This is the top plate of a driverless vehicle that passes 50 kg totes to either side; 150 a year. From its centre, two banks of five 38 mm rollers (43.5 mm pitch, 539 mm long) lie 145 mm to each side, their axes 4 mm below its underside, in bars hung from it 275 mm fore and aft; the middle rollers have 11.1 mm hexagon ends, wedged at the rear by M6 screws from above. It rests on four M8 posts at 248 × 300 mm, holds 12 mm shafts 300 mm to each side by M4 screws, two M12 × 1 sensors at 268 × 22 mm and two 8 mm stop pins below; pairs of 11 mm prongs, 43 mm apart about each shaft, pass through it and travel from 163 to 253 mm fore and aft, with 25 mm of finger room beyond, and totes may arrive 8 mm below the rollers' tops.

So many openings in one flat part suit laser cutting, and aluminium 6061-T6 keeps it light and takes threads. The plate is 700 × 660 × 12 mm, 3 mm below the rollers' tops.

Each bank has a window of 217 × 540 mm, 2.5 mm clear of the outer rollers. The prongs run in 14 mm slots from 138 to 278 mm, which gives the finger room, and a 29 mm tongue between them covers the shaft.

Both sides are routed down 7 mm at 20°, so a tote that comes 8 mm low rides up. This leaves a 5 mm edge, one reason for 12 mm of thickness; the bars' M4 threads, 7.5 mm deep, are another.

With 500 N on one bank, an end strip bends with about 20 N m. Counting only the 44 mm beyond the hexagon's pocket, that is 20,400 / 1,056 = 19 MPa.

The pockets are 3 mm deep, as the hexagons stand 1.6 mm above the underside. The post screws' heads lie 1 mm below the face.

The part in CadQuery (millimetres):

```python
"""Deck plate."""

import cadquery as cq

BEAM_X = 248
DECK_W = 700
DECK_L = 660
DECK_T = 12
DECK_R = 20
DECK_SINK = 1  # the four M8 heads lie below the face
BEVEL_DEEP, BEVEL_ANGLE, BEVEL_Y, BEVEL_R = 7, 20, 260, 6  # lead-in at both sides, for a tote from a conveyor that stands low
POST_Y = 300
ROLLERS = 5
ROLLER_D = 38
ROLLER_PITCH = 43.5
BANK_X = 145
WINDOW_CLEAR = 2.5
BAR_Y = 275
BAR_T = 10
BAR_SCREWS_X = (-210, -167, -123, -80, 80, 123, 167, 210)
HEX_POCKET_W, HEX_POCKET_Y, HEX_POCKET_DEEP, HEX_POCKET_R = 15, 286, 3, 4.5
SLIDE_X = 300
SLIDE_L = 622
SUPPORT_T = 20
SUPPORT_PITCH = 16
SUPPORT_Y = (SLIDE_L - SUPPORT_T) / 2
TONGUE_W, TONGUE_TIP, PRONG_SLOT, SLOT_NEAR, SLOT_FAR = 29, 265, 14, 138, 278
FINGER_GAP = 25  # ISO 13854: the prongs stop this far from both ends of their slots
RAIL_STOP_D = 8
RAIL_STOP_X = -20
RAIL_STOP_DEEP = 8
EYE_AT = [(268, 22), (-268, 22)]
PITCH = {3: 0.5, 4: 0.7, 5: 0.8, 6: 1, 8: 1.25}
CLEAR = {3: 3.4, 4: 4.5, 5: 5.5, 6: 6.6, 8: 9}
SIDES = (1, -1)  # left, right
ENDS = (-1, 1)  # front, rear


def pair_x(at, pitch):
    return [(at[0] - pitch / 2, at[1]), (at[0] + pitch / 2, at[1])]


def blind_tap(d, deep):
    """The room of a blind thread below z = 0, with its tap drill going two pitches deeper."""
    core, end = (d - PITCH[d]) / 2, deep + 2 * PITCH[d]
    return (
        cq.Workplane("XZ")
        .polyline([(0, 0), (0, -end - 0.6 * core), (core, -end), (core, -deep), (d / 2, -deep), (d / 2, 0)])
        .close()
        .revolve(360, (0, 0, 0), (0, 1, 0))
    )


def rounded_block(width, length, height, r):
    """A block on z = 0 with rounded upright edges."""
    return cq.Workplane("XY").box(width, length, height, centered=(True, True, False)).edges("|Z").fillet(r)


POSTS = [(s * BEAM_X, e * POST_Y) for e in ENDS for s in SIDES]
SUPPORTS = [(s * SLIDE_X, e * SUPPORT_Y) for e in ENDS for s in SIDES]
SUPPORT_SCREWS = [p for at in SUPPORTS for p in pair_x(at, SUPPORT_PITCH)]
BAR_SCREWS = [(x, e * BAR_Y) for e in ENDS for x in BAR_SCREWS_X]
HEX_SCREWS = [(s * BANK_X, BAR_Y) for s in SIDES]  # set screws wedge the hexagons' rear ends into the bar's notches
RAIL_STOPS = [(RAIL_STOP_X, RAIL_STOP_D / 2 - SLOT_NEAR - FINGER_GAP), (RAIL_STOP_X, FINGER_GAP - SLOT_FAR - RAIL_STOP_D / 2)]
DECK_TAP = 7.5


def deck_blank():
    blank = rounded_block(DECK_W, DECK_L, DECK_T, DECK_R)
    window = rounded_block((ROLLERS - 1) * ROLLER_PITCH + ROLLER_D + 2 * WINDOW_CLEAR, 2 * BAR_Y - BAR_T, DECK_T, 2)
    slot = rounded_block(TONGUE_W + 2 * PRONG_SLOT, SLOT_FAR - SLOT_NEAR, DECK_T, 2)
    tongue = rounded_block(TONGUE_W, TONGUE_TIP - SLOT_NEAR + 5, DECK_T, 2)
    for s in SIDES:  # the carriers' prongs rise on both sides of a tongue that covers the shaft
        blank = blank.cut(window.translate((s * BANK_X, 0, 0)))
        for e in ENDS:
            blank = blank.cut(slot.translate((s * SLIDE_X, e * (SLOT_NEAR + SLOT_FAR) / 2, 0)))
            blank = blank.union(tongue.translate((s * SLIDE_X, e * (SLOT_NEAR - 5 + TONGUE_TIP) / 2, 0)))
    return blank


plate = (
    deck_blank()
    .faces(">Z")
    .workplane(origin=(0, 0, DECK_T))
    .pushPoints(POSTS)
    .cskHole(CLEAR[8], 2 * (9 + DECK_SINK), 90)
    .pushPoints(SUPPORT_SCREWS)
    .cskHole(CLEAR[4], 9, 90)
    .pushPoints(EYE_AT)
    .hole(12)  # M12 x 1
    .pushPoints(HEX_SCREWS)
    .hole(6)
)

plate = plate.cut(cq.Workplane("XY").pushPoints(RAIL_STOPS).circle(RAIL_STOP_D / 2).extrude(RAIL_STOP_DEEP))

bar_tap = blind_tap(4, DECK_TAP).rotate((0, 0, 0), (1, 0, 0), 180)
for x, y in BAR_SCREWS:
    plate = plate.cut(bar_tap.translate((x, y, 0)))

bevel = (
    cq.Workplane("XY")
    .box(4 * DECK_T, 2 * BEVEL_Y, 3 * BEVEL_R, centered=(True, True, False))
    .edges("|X")
    .fillet(BEVEL_R)
)
for s in SIDES:
    plate = plate.cut(
        bevel.rotate((0, 0, 0), (0, 1, 0), s * BEVEL_ANGLE).translate((s * DECK_W / 2, 0, DECK_T - BEVEL_DEEP))
    )

# room for the middle rollers' hexagons
hex_pocket = rounded_block(HEX_POCKET_W, 2 * HEX_POCKET_Y, HEX_POCKET_DEEP, HEX_POCKET_R)
for s in SIDES:
    plate = plate.cut(hex_pocket.translate((s * BANK_X, 0, 0)))

result = plate
```
